Four small cranks keep a shaker's tray from twisting while it orbits; this is one of them. It links a fixed post to the moving tray. Heights are from the post's top face, on the post's axis.

- Post: 9.5 mm across. It holds two ball bearings 3 x 7 x 3, stacked from 0 down to -6.
- Tray side: a third bearing of the same size, 1.5 mm off the axis, from 2.7 to 5.7. It sits in a soft cup whose underside is at 2.2.
- Bearing rings: inner 4.3 mm outside, outer 4.4 mm inside.
- Side load about 6 N at the upper bearing, at up to 1,200 rpm.
- Spilled liquid can drip on it, and should be kept off the post's bearings.

The yearly need is 8,000.

There are only 2.2 mm between post and cup, so pins and web are one piece; a pressed-in pin would have hardly any length to grip. It is turned from stainless steel 303 because of the drips, in two set-ups, the second 1.5 mm off centre.

Both pins are 3.004 mm, a light press in the inner rings. The shoulders are 4 mm across, so they touch the 4.3 mm inner rings and stay off the outer ones.

The web is a 9.5 mm disc, 1.2 mm thick, as wide as the post. It runs 0.3 mm above the post's top and roofs the two bearings there. Its upper face is at 1.5, which leaves 0.7 mm to the cup.

The lower pin is most loaded in the middle of the post's top bearing, at -1.5: 6 N x 5.7 mm = 34 N mm, or about 13 MPa in a 3 mm pin. Chamfers of 0.3 mm start the bearings.

CAD program (OpenSCAD, mm):

```openscad
// Idler crank. The shoulder on the post's bearings is z = 0; the web roofs them.

$fn = 96;

THROW = 1.5;
HEAD_D = 9.5;
PIN_D = 3;
IDLER_H = 3;
INNER_SHOULDER = 4;
PIN_FIT = PIN_D + 0.004;
WEB_Z = 0.3;  // above the post
WEB_T = 1.2;
PIN_Z = 2.7;
CHAMFER = 0.3;
eps = 0.1;

// Stands on z = 0, rooted eps below it, with its free end chamfered.
module pin(length) {
    r = PIN_FIT / 2;
    rotate_extrude()
        polygon([
            [0, -eps],
            [r, -eps],
            [r, length - CHAMFER],
            [r - CHAMFER, length],
            [0, length]
        ]);
}

module crank() {
    web_mid = WEB_Z + WEB_T / 2;

    union() {
        mirror([0, 0, 1])
            pin(2 * IDLER_H);
        cylinder(h = web_mid, d = INNER_SHOULDER);
        translate([0, 0, WEB_Z])
            cylinder(h = WEB_T, d = HEAD_D);
        translate([0, THROW, web_mid])
            cylinder(h = PIN_Z - web_mid, d = INNER_SHOULDER);
        translate([0, THROW, PIN_Z])
            pin(IDLER_H);
    }
}

crank();
```
